Welding wire rises from a spool on a robot into an M12 inlet with a 20 mm shoulder, and 150 times a year something must hold that inlet in the right place. It starts from a post with a 12.8 mm socket, 24 mm deep, in its top and an M6 clamping screw. The post leans back 15°; up and down here run along it, and forward is square to it. From the middle of the post's top, the inlet's seat lies 161 mm up, 121 mm forward and 27 mm to the right, and its axis is within about 3° of the post's. The spool, 300 mm across, turns on an axle 37 mm below the post's top, and its near flange is 21 mm to the right of the post's axis; the wire may pull down with 50 N.

I need a slim arm that goes round the rim of a spool, and a bent rod does that in one piece. A 12.7 mm steel bar fits the socket. With 50 N at a lever of 124 mm, it bends to 31 MPa where it leaves the post.

The first straight leaves the socket and a 45° bend leads the rod forward and slightly outward, away from the near flange. A second bend of 105°, turned 75° from the first, brings the end back across, above the front of the spool. Both bends have a 19 mm radius on the centre line, so one die serves.

The last 28 mm are hammered flat to about 25 × 5 mm, which keeps the bar's cross-section. This gives the inlet's shoulder a seat, and leaves 6 mm of metal on each side of the 12.5 mm eye. The flat is turned 40° to face along the rising wire. The rod is zinc plated.

The model, in build123d:

```python
"""Wire guide.

The origin is the middle of the rod's lower end, 24 below the post's top, and z runs up the post.
x points forward and y to the left. The rod is drawn before its turn in the socket, which is 70 degrees clockwise, seen from above.
"""

from functools import cache
from build123d import *

WORLD = Location()
FRONT = (1, 0, 0)
LEFT = (0, 1, 0)


def facing(at, way):
    """A place whose z points along way."""
    return Plane(at, x_dir=LEFT if way[0] else FRONT, z_dir=way).location


ROD_D, ROD_R, ROD_LEGS, ROD_LEAN, ROD_HOOK, ROD_EYE = 12.7, 19, (50, 152, 60), 45, 105, (12.5, 13)  # eye: its size, and how far from the end
ROD_FLAT, ROD_TAPER = (1.96 * ROD_D, 0.4 * ROD_D, 28), 1.2 * ROD_D
ROD_TURNS = (-70, 75, 40)  # in its socket, between the bends, and of the flat end: the eye looks along the wire as it rises from the front of the spool
ROD_KNEE = Pos(0, ROD_R, ROD_LEGS[0]) * Rot(-ROD_LEAN, 0, 0) * Pos(0, -ROD_R, 0)
ROD_SHANK = ROD_KNEE * Rot(0, 0, ROD_TURNS[1])
ROD_TOP = ROD_SHANK * Pos(0, -ROD_R, ROD_LEGS[1]) * Rot(ROD_HOOK, 0, 0) * Pos(0, ROD_R, 0)
ROD_END = ROD_TOP * Pos(0, 0, ROD_LEGS[2]) * Rot(0, 0, ROD_TURNS[2])
ROD_EYE_AT = ROD_END * facing((0, -ROD_FLAT[1] / 2, -ROD_EYE[1]), LEFT)


@cache
def make_wire_guide():
    with BuildPart() as rod:
        for start, length, side, bend in zip((WORLD, ROD_SHANK, ROD_TOP), ROD_LEGS, (1, -1, 0), (ROD_LEAN, ROD_HOOK, 0)):
            add(start * Solid.make_cylinder(ROD_D / 2, length if bend else length - ROD_FLAT[2] - ROD_TAPER))
            if bend:
                with BuildSketch(start * Pos(0, 0, length)):
                    Circle(ROD_D / 2)
                revolve(axis=Axis((0, side * ROD_R, length), (-side, 0, 0)).located(start), revolution_arc=bend)
        with BuildSketch(ROD_END * Pos(0, 0, -ROD_FLAT[2] - ROD_TAPER)):  # the end is hammered flat
            Circle(ROD_D / 2)
        with BuildSketch(ROD_END * Pos(0, 0, -ROD_FLAT[2])) as flat_end:
            Rectangle(*ROD_FLAT[:2])
        loft()
        extrude(flat_end.sketch, amount=ROD_FLAT[2])
        with Locations(ROD_EYE_AT):
            Cylinder(ROD_EYE[0] / 2, 2 * ROD_D, mode=Mode.SUBTRACT)
    return rod.part


result = make_wire_guide()
```
